This is the front piece of a wing servo's case, 25 x 8 mm. Take x from the centre line and depth from the front face.

The output shaft, with a 5 mm spline, leaves at x = 6.575 in a 4 x 7 x 2 bearing at depth 0.5, loaded with 320 N at stall. Three fixed gear pins start here: 1.056 mm at x = -2.875 and -7.15, and 1.206 mm at 1.625. Those at -2.875 and 1.625 run on into holes of the next case, 0.004 mm larger than the pins. The one at -7.15 has no support at its far end; its gear's two meshes load it with 56 N at depth 8.7 and 17 N at 9.7.

Gears to clear: 7.2 mm at 6.575, depth 2.5 to 5.8; 3.84 mm at 1.625 from 2.55, then 6.93 mm from 5.95; 3.19 mm at -2.875 from 5.85. The gear at -7.15 starts at 8.1.

The next case meets this one at 7.5, with a 7.1 mm round recess at -7.15 and a stop finger beside the 7.2 mm gear. The finger rises to 3.2, and its end is round, 3.66 mm in radius about x = 7.575. Four M1.4 screws, heads 2.2 x 0.8, sit at ±11.4, ±2.9. The wing frame's M2.5 screws cross the thickness at x = ±15.25, depth 3.75. We make 5,000 a year.

The output gear leaves little of the 8 mm: its room has a radius of 3.68 mm, so the wall beside it is 0.32 mm. That, and pins that must stand true to the bearing, point to milled 7075-T6, anodised. Gear room, bearing seat and pin seats are cut from the open side in one set-up.

The bearing seat is 6.992 mm for a light press. Its shoulder has a 6.2 mm relief, so it touches the outer ring only.

The pin at x = -7.15 hangs free, so a boss carries it down to depth 8.06, just short of its gear. That leaves 3.2 mm of pin in the metal and 1.8 mm outside. The boss also enters the next case's recess, with 0.02 mm of play all round. Being round, it can't stop the two turning on each other: the pins at -2.875 and 1.625, with only 0.004 mm of play in the next case, do that and line up the two more closely.

Two lugs, 1.6 mm thick and 5.5 mm long, take the frame's screws in 3 mm holes. Corner reliefs 1.1 mm deep sink the case screws' heads.

The model, in build123d:

```python
"""Top case. The front face, from which the output shaft leaves, is at Z = 0, and a depth lies at Z = -depth."""

import math
from collections import namedtuple
from build123d import *

WIDTH = 25
THICK = 8
EDGE_R = 1
FACE_CHAMFER = 0.35
UPPER_SEAM = 7.5
LEAD_IN, THIN_LEAD_IN, FINE_LEAD_IN = 0.3, 0.15, 0.1  # the smaller two are for walls and rims that can't spare more
LUG_WIDE, LUG_LONG, LUG_THICK = 7.5, 5.5, 1.6
LUG_CORNER, LUG_ROOT_R, LUG_HOLE = 0.9, 0.8, 3
SIDE_HOLE_X, SIDE_HOLE_DEPTH = (WIDTH + LUG_LONG) / 2, LUG_WIDE / 2
SCREW_X, SCREW_Y = 11.4, 2.9
RELIEF_R, RELIEF_DEEP = 1.4, 1.1
SCREW_HOLE = 1.5
SCREWS = [(x * SCREW_X, y * SCREW_Y) for x, y in ((-1, 1), (1, 1), (1, -1), (-1, -1))]
MOTOR_X = -7
Gear = namedtuple("Gear", "module angle teeth shift depth wide stub thin")
HOBBED, MOULDED = 0.005, 0.015
MOTOR_PINION = Gear(0.15, 20, 10, 0.45, 10.1, 0.85, 0.02, MOULDED)
WHEELS = {
    1: Gear(0.15, 20, 45, -0.45, 10.1, 0.5, 0, MOULDED), 2: Gear(0.15, 20, 45, -0.45, 9.4, 0.55, 0, MOULDED),
    3: Gear(0.15, 25, 44, -0.35, 8.2, 1.05, 0, MOULDED), 4: Gear(0.3, 25, 22, -0.45, 5.95, 2.1, 0, HOBBED),
}
PINIONS = {
    1: Gear(0.15, 20, 12, 0.45, 9.29, 0.81, 0.015, MOULDED), 2: Gear(0.15, 25, 13, 0.35, 8.1, 1.3, 0.015, MOULDED),
    3: Gear(0.3, 25, 8, 0.45, 5.85, 2.35, 0.04, HOBBED), 4: Gear(0.3, 25, 10, 0.5, 2.55, 3.4, 0.03, HOBBED),
}
OUTPUT_GEAR = Gear(0.3, 25, 23, -0.5, 2.6, 3.2, 0, HOBBED)
END_PLAY = 0.04


def centres(a, b):
    """The distance between the axes of two gears in mesh."""
    return a.module * ((a.teeth + b.teeth) / 2 + a.shift + b.shift)


PIN_A_X = MOTOR_X + centres(MOTOR_PINION, WHEELS[1])
PIN_B_X = PIN_A_X + centres(PINIONS[3], WHEELS[4])
PIN_C_X = PIN_A_X - centres(PINIONS[1], WHEELS[2])
OUTPUT_X = PIN_B_X + centres(PINIONS[4], OUTPUT_GEAR)
PINION_ROOF, WHEEL_ROOF, BOSS_FACE = (PINIONS[stage].depth - END_PLAY for stage in (4, 3, 2))
OUTPUT_ROOM_R, OUTPUT_ROOM_STRETCH, WHEEL_ROOM_R, PINION_A_ROOM_R, PINION_B_ROOM_R = 3.68, 1, 3.55, 1.75, 2.35
REGISTER_PLAY = 0.02
Pin = namedtuple("Pin", "x d long depth roof end seat")
FINE_PIN_D, STOUT_PIN_D, PIN_SEAT_BAND = 1.05, 1.2, 0.008
FINE_PIN_SEAT = FINE_PIN_D - PIN_SEAT_BAND / 2
PIN_A = Pin(PIN_A_X, FINE_PIN_D, 8, 3.4, WHEEL_ROOF, 2.9, FINE_PIN_SEAT)
PIN_B = Pin(PIN_B_X, STOUT_PIN_D, 10, 0.6, PINION_ROOF, 0.6, STOUT_PIN_D)
PIN_C = Pin(PIN_C_X, FINE_PIN_D, 5, 4.85, BOSS_FACE, 4.35, FINE_PIN_SEAT)
PINS = (PIN_A, PIN_B, PIN_C)
SPLINE_HOLE = 5.2
Bearing = namedtuple("Bearing", "bore outside wide depth")
UPPER_BEARING = Bearing(4, 7, 2, 0.5)
RING_PRESS = 0.008
UPPER_SEAT = UPPER_BEARING.outside - RING_PRESS
UPPER_RELIEF_D = 6.2
RING_RELIEF = 0.1
DOWN = (Align.CENTER, Align.CENTER, Align.MAX)


def level(depth):
    return Plane.XY.offset(-depth)


def bore(places, d, start, end):
    """Round holes from one depth to another."""
    return [Solid.make_cylinder(d / 2, end - start, Plane((x, y, -end))) for x, y in places]


def mouth(x, d, size, depth, way, y=0):
    """The lead-in of a round hole that begins at that depth and runs deeper (way 1) or toward the output face (-1)."""
    return Solid.make_cone(d / 2 + size, d / 2, size, Plane((x, y, -depth), z_dir=(0, 0, -way)))


def body_sketch():
    with BuildSketch() as s:
        RectangleRounded(WIDTH, THICK, EDGE_R)
    return s.sketch


def lugged_sketch():
    with BuildSketch() as s:
        add(body_sketch())
        Rectangle(WIDTH + 2 * LUG_LONG, LUG_THICK)
        fillet([v for v in s.vertices() if math.isclose(abs(v.X), WIDTH / 2) and abs(v.Y) < LUG_THICK], LUG_ROOT_R)
    return s.sketch


def relief_sketch():
    """The four open corners in which the screw heads lie."""
    with BuildSketch() as s:
        with Locations(*[(x + math.copysign(RELIEF_R, x), y + math.copysign(RELIEF_R, y)) for x, y in SCREWS]):
            RectangleRounded(4 * RELIEF_R, 4 * RELIEF_R, RELIEF_R)
    return s.sketch


def discs_sketch(*discs):
    """Circles on the mid-plane, each as x and radius."""
    with BuildSketch() as s:
        for x, r in discs:
            with Locations((x, 0)):
                Circle(r)
    return s.sketch


def output_room_sketch(play=0):
    """The room for the output gear, drawn out to cradle the stop finger."""
    with BuildSketch() as s:
        with Locations((OUTPUT_X + OUTPUT_ROOM_STRETCH / 2, 0)):
            SlotCenterToCenter(OUTPUT_ROOM_STRETCH, 2 * (OUTPUT_ROOM_R - play))
    return s.sketch


def wheel_room_sketch():
    with BuildSketch() as s:
        add(output_room_sketch())
        add(discs_sketch((PIN_B_X, WHEEL_ROOM_R), (PIN_A_X, PINION_A_ROOM_R)))
    return s.sketch


def pinion_room_sketch():
    with BuildSketch() as s:
        add(output_room_sketch())
        add(discs_sketch((PIN_B_X, PINION_B_ROOM_R)))
    return s.sketch


def boss_sketch():
    """The top case's boss for pin C, which also centres it in the middle case."""
    return discs_sketch((PIN_C_X, WHEEL_ROOM_R - REGISTER_PLAY))


with BuildPart() as p:
    extrude(lugged_sketch(), -UPPER_SEAM)
    ends = p.edges().filter_by(Axis.Y).group_by(Axis.X)
    chamfer(ends[0] + ends[-1], LUG_CORNER)
    extrude(relief_sketch(), -RELIEF_DEEP, mode=Mode.SUBTRACT)
    # Chamfer along the long edges and round the reliefs
    with BuildPart(mode=Mode.PRIVATE) as rim:
        with BuildSketch():
            Rectangle(WIDTH + 2 * LUG_LONG, THICK)
            add(relief_sketch(), mode=Mode.SUBTRACT)
            Rectangle(2 * (SCREW_X + 2 * RELIEF_R), 2 * THICK, mode=Mode.INTERSECT)
        extrude(amount=-RELIEF_DEEP)
        chamfer(rim.edges().group_by(Axis.Z)[-1], FACE_CHAMFER)
    with BuildPart(mode=Mode.SUBTRACT):
        Box(2 * (SCREW_X + 1.5 * RELIEF_R), THICK, FACE_CHAMFER, align=DOWN)
        add(rim.part, mode=Mode.SUBTRACT)
    with Locations(*[Plane.XZ.location * Pos(side * SIDE_HOLE_X, -SIDE_HOLE_DEPTH) for side in (-1, 1)]):
        Hole(LUG_HOLE / 2)
    # Boss and gear room
    extrude(level(UPPER_SEAM) * boss_sketch(), UPPER_SEAM - BOSS_FACE)
    chamfer(p.edges().group_by(Axis.Z)[0], LEAD_IN)
    for sketch, roof in ((wheel_room_sketch(), WHEEL_ROOF), (pinion_room_sketch(), PINION_ROOF)):
        extrude(level(roof) * sketch, roof - BOSS_FACE, mode=Mode.SUBTRACT)
    # Bearing seat, pin seats and screw holes
    output = [(OUTPUT_X, 0)]
    add(bore(output, UPPER_SEAT, UPPER_BEARING.depth, PINION_ROOF), mode=Mode.SUBTRACT)
    add(mouth(OUTPUT_X, UPPER_SEAT, THIN_LEAD_IN, PINION_ROOF, -1), mode=Mode.SUBTRACT)
    add(bore(output, UPPER_RELIEF_D, UPPER_BEARING.depth - RING_RELIEF, PINION_ROOF), mode=Mode.SUBTRACT)
    add(bore(output, SPLINE_HOLE, 0, PINION_ROOF), mode=Mode.SUBTRACT)
    for pin in PINS:
        add(bore([(pin.x, 0)], pin.seat, pin.end, pin.roof), mode=Mode.SUBTRACT)
        add(mouth(pin.x, pin.seat, FINE_LEAD_IN, pin.roof, -1), mode=Mode.SUBTRACT)
    add(bore(SCREWS, SCREW_HOLE, 0, UPPER_SEAM), mode=Mode.SUBTRACT)

result = p.part
```
